Please design the soft, replaceable skin for the palm of a robot hand. It gives grip and is pulled on over hard shells by hand. Datum: wrist axis at the arm's face, x to the little finger, y to the palm, z to the fingers.

The shells are about 80 mm wide at z 90 and narrow to a round metal rim, 40 mm across, at z 26 to 29.4. A clamp ring fills the space below z 28. The skin ends under the shut fingers, at z 98 to 106. At the back it meets a hard cover with a 1.6 mm wall, fitted before it. The thumb stands on a turning dome, 24.6 mm across, which must stay free. The dome's axis runs through x −20, y 22.8, z 45.7 and leans 15° from z toward the palm. Below the dome a fixed round guard, 22 mm across, encloses the thumb's drive; the skin covers this guard too. Three screw holes in the palm shell, 4.3 mm wide at y 9 and slightly tapered, lie at x −18.5, 1.4 and 19.9, z 92.5. Use is indoors and dry. We need 500 a year, plus spares.

A skin that is stretched over a thumb and a wide palm has to be elastic and grippy, so it is silicone, pressed between two mould halves and stripped off its core. The wall is 1.3 mm; the shells behind it give the shape.

Nothing is glued, since the skin is a wearing part. At the wrist its collar is 39.2 mm across and grips the 40 mm rim by stretch. Along the back the edge turns in as a bead that hooks over the shells, with a thin lip that tucks under the cover. In the palm three studs, 4.8 mm across, plug the shell's screw holes. They are about 0.4 mm oversize there, so they hold the upper edge down and hide the screws.

The opening round the thumb's dome is 25.4 mm across, which leaves 0.4 mm of air all round. Ten ribs, 1.6 mm high, stand along the little finger's edge, and three more on the corner under the index finger.

CAD program (CadQuery, mm):

```python
"""Glove."""

import math
import cadquery as cq

ROOT_AT = (-20, 22.8, 45.7)
ROOT_TILT = 15
DECK_TOP = 1
MOUND_R, MOUND_BOTTOM, CUFF_TOP = 12.3, -17.8, 16.5
MOUND_FOLDS = [((9.8, -3.5, -7.2), 12.2), ((6.5, 4.5, -0.5), 14.5)]  # centre and radius of the swellings that lead it into the heel and the palm
PALM_ROWS = [
    (28, -24.5, 24.5, -24.5, 24.5, 2, 2, 0, 0), (32, -27.6, 25.2, -24.2, 23, 2.3, 2.35, -1, 0), (36, -33, 28.7, -23.9, 21.5, 2.6, 2.8, -1.7, 0),
    (42, -37.1, 34.9, -23.5, 19.5, 3, 3.2, -2, 0), (50, -38.8, 38.2, -23, 17.5, 3.4, 3.3, -2, 0), (65, -40.2, 40.8, -22, 15.5, 3.5, 3.5, -2, 0),
    (90, -41.3, 41.8, -20.6, 14.5, 3.5, 3.6, -2, 0), (108, -40.8, 42.3, -19.4, 14.5, 3.5, 3.6, -2, 0),
    (119, -40.2, 42.3, -18.4, 14.5, 3.5, 3.6, -2, 1.2), (134, -40.2, 42.3, -18.4, 14.5, 3.5, 3.6, -2, 1.2)]
VALLEYS, VALLEY_W = (-20.5, 1.5, 23), 6
SEAM = 0.15
COVER_EDGE = [(-30, 42.5), (-19.5, 43.7, 8), (-13.5, 51.5, 14), (-13, 82, 18), (-3, 97, 3), (-3, 140)]
COVER_WALL, GLOVE_WALL, SHELL_WALL, DRAFT = 1.6, 1.3, 1.5, 1.5
HOOD, HOOD_SLOPE = [(-44, 98), (-29.5, 104), (-9, 106.5), (12, 103.3), (28, 99.6), (45, 99)], 3  # (x, z) of the palm's upper edge at y = 0, just under the shut fingers
BEAD, BEAD_LIP = 1.3, 1.6  # the glove's edge hooks over the shells and lies under the cover
SHELL_SEAT = 9
RIB_COUNT, RIB_FIRST, RIB_PITCH, RIB_HEIGHT, RIB_R, RIB_Y = 10, 46, 4.25, 1.6, 11, -3
CORNER_RIBS, CORNER_RIB_AT, CORNER_RIB_R = (85.5, 89.5, 93.5), (-31.3, 4), 9.8  # on the palm's corner under the index finger
SHELL_SCREWS = [(-18.5, 92.5), (1.4, 92.5), (19.9, 92.5)]
CUP_HEIGHT = 15
RING_R = 27
RING_CONE = 22.7
RING_TOP = 28
FLANGE_R = 20
SPIGOT_TOP = 29.4
ROOT = cq.Location(ROOT_AT) * cq.Location((0, 0, 0), (1, 0, 0), -ROOT_TILT) * cq.Location((0, 0, 0), (0, 0, 1), -90)


def outline(corners):
    """A polygon; a third number rounds that corner."""
    points = [c[:2] for c in corners]
    sketch = cq.Sketch().polygon([*points, points[0]])
    for u, v, radius in (c for c in corners if len(c) == 3):
        sketch = sketch.vertices(cq.selectors.NearestToPointSelector((u, v, 0))).fillet(radius).reset()
    return sketch


def across(sketch, width):
    """Extrudes a sketch of (y, z) along X."""
    return cq.Workplane("YZ", origin=(-width / 2, 0, 0)).placeSketch(sketch).extrude(width)


def turned(profile):
    """Revolves (r, z) corners about Z."""
    return cq.Workplane("XZ").placeSketch(outline(profile)).revolve(360, (0, 0, 0), (0, 1, 0))


def above(z):
    """All that lies over that height."""
    return cq.Workplane("XY", origin=(0, 0, z)).box(200, 200, 200, centered=(True, True, False))


def section(z, x0, x1, y0, y1, behind, front, mid, valley, count=12):
    """Two superelliptic halves that meet at the widest line."""
    centre, half, edges = (x0 + x1) / 2, (x1 - x0) / 2, []
    for high, power, dip in ((y0 - mid, behind, valley), (y1 - mid, front, 0)):
        lean, fine = math.tan(math.radians(DRAFT)) * abs(high), []
        for k in range(401):
            angle = math.radians(k * 180 / 400)
            cos, sin = math.cos(angle), math.sin(angle)
            rise = abs(sin) ** (2 / power) if 0 < k < 400 else 0
            x = centre + (half - lean * rise) * math.copysign(abs(cos) ** (2 / power), cos)
            fine.append((x, mid + rise * (high + dip * sum(math.exp(-((x - v) / VALLEY_W) ** 2) for v in VALLEYS)), z))
        run = [0]
        for a, b in zip(fine, fine[1:]):
            run.append(run[-1] + math.dist(a, b))
        points = [cq.Vector(*fine[0])]
        for k in range(1, count):
            s = run[-1] * k / count
            i = sum(r <= s for r in run) - 1
            a, b = cq.Vector(*fine[i]), cq.Vector(*fine[i + 1])
            points.append(a + (b - a) * ((s - run[i]) / (run[i + 1] - run[i])))
        points.append(cq.Vector(*fine[-1]))
        ends = [cq.Vector(-lean, side * high, 0).normalized() * (run[-1] / count) for side in (1, -1)]
        edges.append(cq.Edge.makeSpline(points, tangents=ends, parameters=list(range(count + 1)), scale=False))
    return cq.Wire.assembleEdges(edges)


def even(rows, count=24):
    """Rows at even steps, on curves through the given ones that never overshoot them."""
    steps = [math.hypot(b[0] - a[0], max(abs(v - u) for u, v in zip(a[1:5], b[1:5]))) for a, b in zip(rows, rows[1:])]
    rates = [[(v - u) / h for u, v in zip(a, b)] for a, b, h in zip(rows, rows[1:], steps)]
    slopes = [rates[0], *([2 * p * q / (p + q) if p * q > 0 else 0 for p, q in zip(a, b)] for a, b in zip(rates, rates[1:])), rates[-1]]
    for i in range(count):
        s, k = i * sum(steps) / (count - 1), 0
        while k < len(steps) - 1 and s > steps[k]:
            s, k = s - steps[k], k + 1
        t, h = s / steps[k], steps[k]
        yield [(1 + 2 * t) * (1 - t) ** 2 * a + t * (1 - t) ** 2 * h * p + t * t * (3 - 2 * t) * b + t * t * (t - 1) * h * q
               for a, b, p, q in zip(rows[k], rows[k + 1], slopes[k], slopes[k + 1])]


def body(rows, count=12):
    return cq.Solid.makeLoft([section(*row, count) for row in even(rows)])


def inset(rows, wall):
    """The rows of the surface that lies one wall further in."""
    out = []
    for k, row in enumerate(rows):
        a, b = rows[max(k - 1, 0)], rows[min(k + 1, len(rows) - 1)]
        out.append((row[0], *(row[i] + wall * math.hypot(1, (b[i] - a[i]) / (b[0] - a[0])) * (1 if i % 2 else -1) for i in range(1, 5)), *row[5:]))
    return out


def palm(wall=0):
    return body(inset(PALM_ROWS, wall), 26)


def capsule(r, bottom, top):
    """The thumb root's outline about its axis."""
    return [(0, bottom), (r, bottom, r - 6), (r, top, r - 1), (0, top)]


def mound(grow):
    """The ball of the thumb, over the rotation drive."""
    ball = turned(capsule(MOUND_R + grow, MOUND_BOTTOM - grow, CUFF_TOP + grow))
    for centre, r in MOUND_FOLDS:
        plane = cq.Plane(origin=centre, xDir=(0, 0, -1), normal=(1, 0, 0))
        ball = ball.union(cq.Workplane(plane).sphere(r + grow))
    return ball


GUARD_BOTTOM = MOUND_BOTTOM + GLOVE_WALL


def under_line(line, fall):
    """All that lies below a curve of (x, z) at y = 0, which falls toward the palm."""
    wire = (
        cq.Workplane("XZ", origin=(fall * -40).toTuple())
        .spline(line)
        .lineTo(line[-1][0], 0)
        .lineTo(line[0][0], 0)
        .close()
        .val()
    )
    return cq.Solid.extrudeLinear(wire, [], fall * 80)


def cover_side(grow=0):
    """The cover's share of the palm's surface, seen from the side."""
    return outline([(c[0] + grow, c[1] - grow, *c[2:]) for c in COVER_EDGE] + [(-45, 140), (-45, 41)])


def peg(x, z, y0, d0, y1):
    """A round boss or cored hole along y that widens from y0 to y1."""
    length = abs(y1 - y0)
    return cq.Solid.makeCone(d0 / 2, d0 / 2 + length * math.tan(math.radians(DRAFT)), length, cq.Vector(x, y0, z), cq.Vector(0, y1 - y0, 0))


SHELL_DEPTH = GLOVE_WALL + SHELL_WALL


def under_hood():
    slope = math.radians(-HOOD_SLOPE)
    return under_line(HOOD, cq.Vector(0, math.cos(slope), math.sin(slope)))


def glove_rib(x, y, z, r):
    return turned([(0, -1.3), (r, -1.3, 1), (r, 1.3, 1), (0, 1.3)]).translate((x, y, z))


def glove_outside():
    rebate = (
        across(cover_side(SEAM), 120)
        .cut(palm(COVER_WALL))
        .union(across(cover_side(-BEAD_LIP), 120))
    )
    skin = palm()
    part = cq.Workplane(obj=skin)
    for k in range(RIB_COUNT):
        z = RIB_FIRST + k * RIB_PITCH
        line = cq.Edge.makeLine(cq.Vector(0, RIB_Y, z), cq.Vector(60, RIB_Y, z))
        edge = max(v.X for v in line.intersect(skin).Vertices())
        part = part.union(glove_rib(edge + RIB_HEIGHT - RIB_R, RIB_Y, z, RIB_R))
    for z in CORNER_RIBS:
        part = part.union(glove_rib(*CORNER_RIB_AT, z, CORNER_RIB_R))
    cuff = turned([(0, DECK_TOP), (MOUND_R + 0.4, DECK_TOP), *capsule(MOUND_R + 0.4, 0, CUFF_TOP + 0.4)[2:]])
    ring = turned([(0, RING_BOTTOM), *((r, z + 0.05) for r, z in RING_OUTSIDE), (0, RING_TOP + 0.05)])
    return (
        part.intersect(above(RING_TOP + 0.05))
        .union(mound(0).val().moved(ROOT))
        .cut(cuff.val().moved(ROOT))
        .cut(ring)
        .intersect(under_hood())
        .cut(rebate)
    )


def glove_room():
    bead = across(cover_side(BEAD), 120).cut(palm(SHELL_DEPTH))
    guard = turned(capsule(MOUND_R - GLOVE_WALL, GUARD_BOTTOM, DECK_TOP))
    collar = cq.Workplane("XY", origin=(0, 0, RING_TOP - 2)).circle(FLANGE_R - 0.4).extrude(SPIGOT_TOP + 1 - (RING_TOP - 2))
    part = (
        cq.Workplane(obj=palm(GLOVE_WALL))
        .cut(bead)
        .union(mound(-GLOVE_WALL).val().moved(ROOT))
        .intersect(above(SPIGOT_TOP))
        .union(guard.val().moved(ROOT))
        .union(collar)  # the collar is stretched onto the spigot
    )
    for x, z in SHELL_SCREWS:  # studs that plug the shell's screw holes and hold the glove's upper edge
        part = part.cut(peg(x, z, SHELL_SEAT + 1.9, 4.8, 15))
    return part


RING_BOTTOM = CUP_HEIGHT + 0.15
RING_OUTSIDE = [(RING_R, RING_BOTTOM), (RING_R, RING_CONE), (PALM_ROWS[0][2], RING_TOP)]

result = glove_outside().cut(glove_room())
```
